In a servo motor the front ball bearing sits in a cast aluminium hub. Aluminium grows more than the bearing's steel, so a separate part has to keep the fit.
- Bearing: 85 mm outside, 19 wide, 2.6 kN radial load, outer ring at rest.
- The hub's pocket is 18.7 mm deep, so the bearing stands slightly proud and the keeper, a steel plate screwed to the hub, clamps its outer ring. The pocket is bored to suit this part, to 90 mm at most, as screw holes lie just outside.
- The part must stay tight in the hub from 20 to 120 °C.
- The bearing is pushed in from the open end and must keep its internal clearance.
- Quantity: 10,000 a year.

The seat should grow with the bearing, so it is a plain ring of C45 steel, turned from tube. A 2 mm wall puts its nominal outside at 89 mm, inside the 90 mm limit.

From 20 to 120 °C an 89 mm aluminium bore opens over steel by about 89 x 0.0000095 x 100 = 0.085 mm. The ring is therefore 89.09 mm outside, shrunk into an 89 mm bore: the grip just lasts to 120 °C. Only 0.005 mm is to spare, so 0.09 mm has to be the least grip: the ring is turned to 89.09 +0.02/0 and the hub bored to 89 +0/-0.02. The most is then 0.13 mm, which puts about 140 MPa into the ring and 60 MPa into the hub's 5 mm wall; both can stand it.

Shrinking squeezes the bore smaller, which would eat into the bearing's clearance. The ring is turned to 85 mm and honed to its final fit once it is in the hub. The squeeze takes 0.04 to 0.06 mm off the bore, and the ring springs back by about 0.04 mm as heat takes 0.085 mm of the grip. By 120 °C the seat has therefore opened about 0.04 mm more than the bearing, half of the 0.08 mm of a bare aluminium seat. The ring halves the loss of fit and does not end it, so it is honed to H6 and no looser; the outer ring is at rest, and the keeper's clamp has to hold it against creeping when hot.

The ring is 18.7 mm long, level with the pocket. A lead-in 0.5 mm deep and 1 mm long on the outside starts it in the hub; one in the bore at the other end guides the bearing.

The part in build123d (millimetres):

```python
"""Front seat ring."""

from build123d import *

LEAD = 0.5  # lead-in chamfers
FRONT_BEARING = (45, 85, 19)  # 6209
FRONT_BEARING_Z = -11
KEEPER_Z = FRONT_BEARING_Z - FRONT_BEARING[2]
FRONT_HUB_Z = KEEPER_Z + 0.3  # the outer ring (19 +0/-0.12) stands 0.13 proud at least, so the keeper always clamps it
SEAT_RING_T, SEAT_RING_GRIP = 2, 0.09  # steel seats, shrunk in: they grip to 120 C
FRONT_SEAT_R = FRONT_BEARING[1] / 2 + SEAT_RING_T


def outline(points, plane=Plane.XY):
    """A closed figure through (u, v) or (u, v, corner radius)."""
    corners = [p[:2] for p in points]
    area = sum(a[0] * b[1] - a[1] * b[0] for a, b in zip(corners, corners[1:] + corners[:1]))
    with BuildSketch(plane) as figure:
        Polygon(*(corners if area > 0 else corners[::-1]), align=None)
        for u, v, *radius in points:
            if radius:
                fillet(figure.vertices().sort_by_distance((u, v, 0))[0], radius[0])
    return figure.sketch


def section(points):
    """Half a round piece, through (radius, z) or (radius, z, corner radius)."""
    return outline(points, Plane.XZ)


def plain_ring(bore, outside, length, lead):
    """It goes in with z = 0 first; both its outside and its bore have a lead-in."""
    r, big = bore / 2, outside / 2
    with BuildPart() as ring:
        revolve(section([(r, 0), (big - lead, 0), (big, 2 * lead), (big, length), (r + lead, length), (r, length - 2 * lead)]), Axis.Z)
    return ring.part


FRONT_SEAT_RING = (FRONT_BEARING[1], 2 * FRONT_SEAT_R + SEAT_RING_GRIP, FRONT_BEARING_Z - FRONT_HUB_Z, LEAD)

result = plain_ring(*FRONT_SEAT_RING)
```
